- Closes the outer side of a lifting suit's right hip case, over electronics and leads, and carries a control box.
- Datum: hip axis; z outward from the base plate's inner face, x along the case.
- Plate: outer face z = 8; outline 89 mm round (0, 0) and (115, 0).
- M4 threads in it: (36, ±84), (68, ±84); 84 mm from the hip axis at ±98° and ±155°; 84 mm from (115, 0) at ±18° and ±85°.
- Sponge gasket on the plate's rim: 3 mm free, 2 mm in use.
- A fixed 80 mm housing passes through, with a 3 mm O-ring centred at z = 17; it seals in an 81 mm bore.
- A dome turns at z = 21.
- Control box, on z = 20: 2.9 mm tapping screws at (85.0, -67.0) and (128.6, -72.3).
- Leads, in grommets for 8 mm holes in 2 mm walls: (92.8, -77.0) and (24.5, -59.1).
- Splashes outside, condensation inside; straight down is at 135°.
- 150 a year.

At 150 a year a mould doesn't pay, so the cover is sintered in PA12 and painted. The skin is 2 mm thick and its top lies at z = 20, 1 mm under the turning dome.

Under each of the twelve screws a foot stands on the plate. It bridges the 2 mm gap, so tightening can't crush the gasket further. The heads sit in scallops at z = 11.8, well below the dome, with 3.8 mm of nylon under them.

The top skin alone would span only z = 18 to 20 and miss most of the O-ring. A collar carries the 81 mm bore down to z = 14.5, and a 0.8 mm chamfer leads the ring in. Two ribs, 3.5 mm deep, stiffen the flat top.

The control box's screws bite into 7 mm bosses with 2.3 mm holes. Both lead holes are 8 mm in the plain 2 mm skin, as the grommets need. A 2 mm drain goes through the side wall at 135°, the lowest point.

The part in build123d (millimetres):

```python
"""Drive cover right."""

import math
from functools import cache
from math import atan2, cos, radians, sin
from build123d import *

LEFT, RIGHT = SIDES = (1, -1)
HIP_Z = 296  # hip axis above the lowest strap end; all other heights count from the hip axis
PLATE_X = 210  # inner face of each hip plate: one wide size for all wearers, with 366 clear between the motor caps
TAIL_ANGLE = 45  # the hip case and the frame lean back from upright
LEVER_ANGLE = 60  # from the case's tail on to the output lever
HIP_RANGE = (-25, 130)
CASE_R, CASE_LENGTH = 89, 115
PLATE_T = 8
RIM_SCREW_R = 84
RIM_ANGLES, RIM_STRAIGHT, RIM_TAIL_ANGLES = (98, 155), (36, 68), (18, 85)
COVER_Z, COVER_TOP, COVER_WALL, COVER_EDGE, COVER_SEAT, SCALLOP_D = 10, 20, 2, 3, 11.8, 8.6
COVER_RIBS, COVER_FOOT = (100, 3.5), 7.4  # ribs: distance and depth
FOAM_GAP = 2
COVER_BORE = 81
LEAD_D = 3
GROMMET, GROMMET_R = (LEAD_D, 8, 11, 10), 64  # bore as fitted, hole, flange and inner lip: a lead's plug passes the hole, and the split grommet goes on after it and grips the sheath
DRAIN_D, DRAIN_Z = 2, 13  # condensed water leaves at the lowest point of each drive cover
BOX_AT, BOX_LEAN = (4, 132), 38
BOX_W = 32
BOX_SCREWS, BOX_FIXING_Z, BOX_LEAD = (-14, 30), -22, (-5, -13)  # the lead is plugged through the case's side, before the box is screwed on


def polar(r, angle, x=0):
    return (x + r * cos(radians(angle)), r * sin(radians(angle)))


SUIT = Pos(0, 0, HIP_Z)
TAIL = Vector(0, sin(radians(TAIL_ANGLE)), cos(radians(TAIL_ANGLE)))
RIM_HALF = [*(polar(RIM_SCREW_R, a) for a in RIM_ANGLES), *((x, RIM_SCREW_R) for x in RIM_STRAIGHT), *(polar(RIM_SCREW_R, a, CASE_LENGTH) for a in RIM_TAIL_ANGLES)]
RIM_SCREWS = [(x, side * y) for side in SIDES for x, y in RIM_HALF]
MID_TRAVEL = LEVER_ANGLE + sum(HIP_RANGE) / 2
WALL_ANGLE = 180 - MID_TRAVEL  # of the stop wall's middle from the case's tail


def hip(side):
    return SUIT * Plane((side * PLATE_X, 0, 0), x_dir=TAIL, z_dir=(side, 0, 0)).location


BOX = SUIT * Plane((-(PLATE_X + COVER_TOP + BOX_W / 2), *BOX_AT), x_dir=(0, sin(radians(BOX_LEAN)), cos(radians(BOX_LEAN))), z_dir=(0, -cos(radians(BOX_LEAN)), sin(radians(BOX_LEAN)))).location
CLEAR = {2.5: 2.9, 3: 3.4, 4: 4.5, 5: 5.5, 6: 6.6}


def post(x, y, d, z0, z1):
    return Solid.make_cylinder(d / 2, abs(z1 - z0), Plane((x, y, min(z0, z1))))


def case_outline(inset=0):
    with BuildSketch() as sketch:
        SlotCenterPoint((CASE_LENGTH / 2, 0), (CASE_LENGTH, 0), 2 * (CASE_R - inset))
    return sketch.sketch


def rim_slots(width):
    """A slot from each rim screw out through the rim."""
    with BuildSketch() as sketch:
        for x, y in RIM_SCREWS:
            outward = math.degrees(atan2(y, x - min(max(x, 0), CASE_LENGTH)))
            SlotCenterPoint(Vector(x, y) + Vector(polar(5, outward)), (x, y), width)
    return sketch.sketch


def on_cover(x, z):
    """A place on the control box's inner side, in the right hip's coordinates."""
    return tuple((hip(RIGHT).inverse() * BOX * Pos(x, 0, z)).position)[:2]


@cache
def drive_cover():
    with BuildPart() as skin:
        extrude(Pos(0, 0, COVER_Z) * case_outline(), COVER_TOP - COVER_Z)
        fillet(skin.edges().group_by(Axis.Z)[-1], COVER_EDGE)
    with BuildPart() as room:
        extrude(case_outline(COVER_WALL), COVER_TOP - COVER_WALL)
        fillet(room.edges().group_by(Axis.Z)[-1], COVER_EDGE - COVER_WALL)
        add([post(x, y, SCALLOP_D + 2 * COVER_WALL, 0, COVER_TOP) for x, y in RIM_SCREWS], mode=Mode.SUBTRACT)
        with BuildSketch(Plane.XY.offset(COVER_TOP - COVER_WALL)):  # ribs beside the driver, and a collar round the housing
            with Locations((CASE_LENGTH / 2, 0)), GridLocations(0, COVER_RIBS[0], 1, 2):
                Rectangle(CASE_LENGTH + 2 * CASE_R, COVER_WALL)
            Circle(COVER_BORE / 2 + COVER_WALL)
        extrude(amount=-COVER_RIBS[1], mode=Mode.SUBTRACT)
    with BuildPart() as part:
        add(skin.part)
        add(room.part, mode=Mode.SUBTRACT)
        with BuildSketch(Plane.XY.offset(PLATE_T)):  # a foot under each screw stands on the plate
            add(rim_slots(COVER_FOOT))
            add(case_outline(), mode=Mode.INTERSECT)
        extrude(amount=FOAM_GAP)
        extrude(Pos(0, 0, COVER_SEAT) * rim_slots(SCALLOP_D), COVER_TOP, mode=Mode.SUBTRACT)  # a scallop for each screw head
        with Locations(*RIM_SCREWS):
            Hole(CLEAR[4] / 2)
        Hole(COVER_BORE / 2)
        chamfer(part.edges().filter_by(GeomType.CIRCLE).filter_by(lambda edge: abs(edge.radius - COVER_BORE / 2) < 1e-6).sort_by(Axis.Z)[0], 0.8)  # leads the O-ring in
    return part.part


def drain(side):
    return Rot(0, 0, side * (180 + TAIL_ANGLE)) * Pos(CASE_R, 0, DRAIN_Z) * Rot(0, 90, 0) * post(0, 0, DRAIN_D, -2 * COVER_WALL, 1)


with BuildPart() as part:
    add(drive_cover())
    add([post(*on_cover(x, BOX_FIXING_Z), 7, COVER_SEAT, COVER_TOP - 1) for x in BOX_SCREWS])
    with Locations(*(on_cover(x, BOX_FIXING_Z) for x in BOX_SCREWS)):
        Hole(2.3 / 2)
    with Locations(on_cover(*BOX_LEAD), polar(GROMMET_R, -WALL_ANGLE)):
        Hole(GROMMET[1] / 2)
    add(drain(RIGHT), mode=Mode.SUBTRACT)

result = part.part
```
